A scanner looks out through a notch across the front of a robot's tower. Line that notch. Datum: floor under the axle's middle, x sideways, front at −y, mm; 50 a year, in rain.

- Tower covers: cut out from z 505 to 601, forward of y −233, corners R11. Their outline runs (60, −238), (66, −277), (137, −364), (209, −364), (278, −292), (278, −238), with the four corners between its ends rounded R30, R40, R12 and R12.
- Shelf below: top at z 505.
- Scanner: 60 mm square, 75 high, 0.2 kg, centred at (178, −290), base at z 510. It scans 270°, with its blind quarter to the rear. M3 screws come up through the shelf at (158, −310) and (198, −270); 9 mm grommet at (178, −276).
- Two M12 sockets in the back, at x 222 and 244, z 540.
- A 60 mm fan above draws air in at (130, −277), with M4 screws at (105, −302) and (155, −252). These also hold a filter under the ceiling, 64 mm square and 7 mm deep. Rain must stay out.

Floor, back and ceiling are one piece of sintered nylon, so there are no joints between them to leak, and 50 a year don't call for a mould. The walls are 4.5 mm thick and stay 0.5 mm inside the covers' cut-out. The front and both flanks are open, which leaves the scanner 231° of its 270°. The ends of the back wall hide the last 18° on the +x side and 21° on the −x side, so these must be masked in its settings. There are 11 mm above its top, and 4 mm where the filter overlaps it.

Silicone keeps rain out of the tower. Left bare, the 0.5 mm gap to the covers would be open all the way round, and water on the floor could creep under the scanner to the lead's and screws' holes. Once the covers are on, a bead 5 mm wide closes the whole gap, and the scanner's foot gets one all round. The bead on the gap is cut when a cover comes off, the other when the scanner does, and each is laid anew.

The floor would float 0.5 mm above the shelf. A 60 mm square pad under the scanner closes that gap, so its screws clamp solid material onto the steel.

Air enters through the ceiling: six slots, 5 mm wide at 8 mm pitch, within a 54 mm circle. Falling rain can't drop into openings that face down. The sockets get 12.4 mm holes in the back wall, and the lead a 12 mm hole in the floor.

CAD program (CadQuery, mm):

```python
"""Lidar recess. Floor, back and ceiling of the notch in the tower's front end.

Beads of silicone seal its gap to the covers, and the scanner's foot.
"""

import math
import cadquery as cq

HALF_WIDTH, HALF_LENGTH = 278, 365
CORNER_X, CORNER_Y, CORNER_R = 209, 292, 12  # the ends of the four corner chamfers
DRAFT = 1.5  # on the formed covers
LEAN = math.tan(math.radians(DRAFT))
GAP = 0.5  # between covers
SEAM_X = 176
BELLY_X, FLANK, TOWER_END_X, TOWER_END_R = 45, (66, 277), 137, 40  # the tower's -x side: its middle, its ends, and where the end face starts
FLANK_R = 30
RECESS_Y, RECESS_Z, RECESS_LIP, RECESS_R = -238, (510, 596), 5, 11
SHELF_TOPS = (218, RECESS_Z[0] - RECESS_LIP)
LIDAR_AT, LIDAR_SCREW, LIDAR_HOLE = (178, -290), 20, 12
RECESS_SOCKETS = [(222, 540), (244, 540)]
FAN_SIZE = 60
FAN_PITCH = 50
INLET_AT, INLET_Z = (130, -277), RECESS_Z[1] + RECESS_LIP - GAP  # the fan on the recess's ceiling: its centre, and the height of its underside
M12_HOLE = 12.4
CLEAR = {3: 3.4, 4: 4.5}


def end_corner(x):
    """On the tower's front end face; its halves lean in from the seam."""
    return x, -HALF_LENGTH + abs(x - SEAM_X) * LEAN


def tower(z0, z1):
    """The tower's front end between two heights."""
    flank = (FLANK[0], -FLANK[1])
    body = (
        cq.Workplane("XY", origin=(0, 0, z0))
        .moveTo(*flank)
        .lineTo(*end_corner(TOWER_END_X))
        .lineTo(*end_corner(SEAM_X))
        .lineTo(*end_corner(CORNER_X))
        .lineTo(HALF_WIDTH, -CORNER_Y)
        .lineTo(HALF_WIDTH, FLANK[1])
        .lineTo(*FLANK)
        .threePointArc((BELLY_X, 0), flank)
        .close()
        .extrude(z1 - z0)
    )
    for corner, radius in [
        (end_corner(TOWER_END_X), TOWER_END_R),
        (flank, FLANK_R),
        (end_corner(CORNER_X), CORNER_R),
        ((HALF_WIDTH, -CORNER_Y), CORNER_R),
    ]:
        body = body.edges(cq.selectors.NearestToPointSelector((*corner, (z0 + z1) / 2))).fillet(radius)
    return body


def recess_opening(inset=0.0):
    y0, y1 = -420, RECESS_Y + RECESS_LIP - inset
    z0, z1 = RECESS_Z[0] - RECESS_LIP + inset, RECESS_Z[1] + RECESS_LIP - inset
    return (
        cq.Workplane("XY", origin=(0, y0, z0))
        .box(300, y1 - y0, z1 - z0, centered=False)
        .edges("|X")
        .fillet(RECESS_R - inset)
    )


def lidar_screws():
    return [(LIDAR_AT[0] + side * LIDAR_SCREW, LIDAR_AT[1] + side * LIDAR_SCREW) for side in (-1, 1)]


LIDAR_LEAD = (LIDAR_AT[0], LIDAR_AT[1] + 14)


def fan_screws(x, y):
    return [(x + k * FAN_PITCH / 2, y + k * FAN_PITCH / 2) for k in (-1, 1)]


liner = (
    tower(RECESS_Z[0] - RECESS_LIP, RECESS_Z[1] + RECESS_LIP)
    .intersect(recess_opening(GAP))
    .cut(recess_opening(RECESS_LIP))
)
liner = liner.union(
    cq.Workplane("XY", origin=(*LIDAR_AT, SHELF_TOPS[1])).box(60, 60, 1, centered=(True, True, False))
)

floor = cq.Workplane("XY", origin=(0, 0, RECESS_Z[0]))
liner = liner.cut(floor.pushPoints(lidar_screws()).circle(CLEAR[3] / 2).extrude(-6))
liner = liner.cut(floor.pushPoints([LIDAR_LEAD]).circle(LIDAR_HOLE / 2).extrude(-6))
liner = liner.cut(
    cq.Workplane("XZ", origin=(0, RECESS_Y, 0))
    .pushPoints(RECESS_SOCKETS)
    .circle(M12_HOLE / 2)
    .extrude(-RECESS_LIP)
)

# the air's way in, sheltered from rain
inlet = cq.Workplane("XY", origin=(*INLET_AT, INLET_Z))
slots = (
    inlet.rarray(8, 1, 6, 1)
    .rect(5, FAN_SIZE)
    .extrude(-RECESS_LIP)
    .intersect(inlet.circle(FAN_SIZE / 2 - 3).extrude(-RECESS_LIP))
)
liner = liner.cut(slots)
liner = liner.cut(
    cq.Workplane("XY", origin=(0, 0, INLET_Z))
    .pushPoints(fan_screws(*INLET_AT))
    .circle(CLEAR[4] / 2)
    .extrude(-RECESS_LIP)
)

result = liner
```
